The spring balancers beside a palletizing robot's lower arm each need a tubular housing, 400 a year, that keeps dust off two nested coil springs and takes their force of up to 3.1 kN from end to end. Along its axis it has to hold a head's spigot (116.6 mm across, 3 long), a 2 mm gap, a piston 10 thick whose guide band runs at 117, the springs at 481 long and 114 across, and 14 mm of a gland with an M120 × 2 thread. The piston travels 284 mm toward the gland, the head stays on for good while the gland must come off to change the springs (690 and 700 long when free), and the arm's flank lies 73 mm from the axis.

The lengths add up: 3 + 2 + 10 + 481 + 14 = 510 mm. The guide band sets the bore at 117 mm.

Drawn tube of 127 × 117 suits this. Its bore can serve as the running surface for the band, and only the ends need work, provided that the tube is ordered with its bore to H11 (117 to 117.22 mm). The band is 116.8 mm across, and the bore of an ordinary precision tube of this size may be some 0.5 mm under, which would jam it. The M120 × 2 thread leaves 3.5 mm of wall outside it, and 3.1 kN on that ring is little more than 2 MPa. So the thread, not the force, decides the wall. At 127 mm outside, the barrel clears the arm's flank by 9.5 mm.

S235 is chosen because the head is welded on. A 2 mm chamfer at that end makes room for the seam. The other end is bored and threaded for the gland, 3 mm deeper than the gland's own thread is long, so it can be screwed right home. Coming off, the gland is dangerous: the springs push it with 1.3 kN, and still with 1.2 kN when the last turn of thread lets go, some 200 mm short of their free length. The barrel can't hold it back over that length. So the gland is screwed on and off only in a press with at least 230 mm of stroke, and a label on the barrel beside the gland warns of the loaded springs and says so. It is stuck on over the paint and runs right round, with its words repeated, so that they can be read whichever side of the barrel faces out. The outside is painted once the head is on.

CAD program (CadQuery, mm):

```python
"""Barrel. A label round it beside the gland, over the paint, warns of the loaded springs."""

import cadquery as cq

BARREL_D, BARREL_BORE, BARREL_L = 127, 117, 510
GLAND_THREAD = (120, 2)
GLAND_THREAD_L = 14

d, pitch = GLAND_THREAD
barrel = (
    cq.Workplane("XY")
    .circle(BARREL_D / 2)
    .extrude(BARREL_L)
    .faces("<Z")
    .edges()
    .chamfer(2)
    .faces(">Z")
    .workplane()
    .hole(BARREL_BORE)
    .faces(">Z")
    .workplane()
    .circle((d - pitch) / 2)
    .cutBlind(-(GLAND_THREAD_L + 9))
    .faces(">Z")
    .workplane()
    .circle(d / 2)
    .cutBlind(-(GLAND_THREAD_L + 3))
)

result = barrel
```
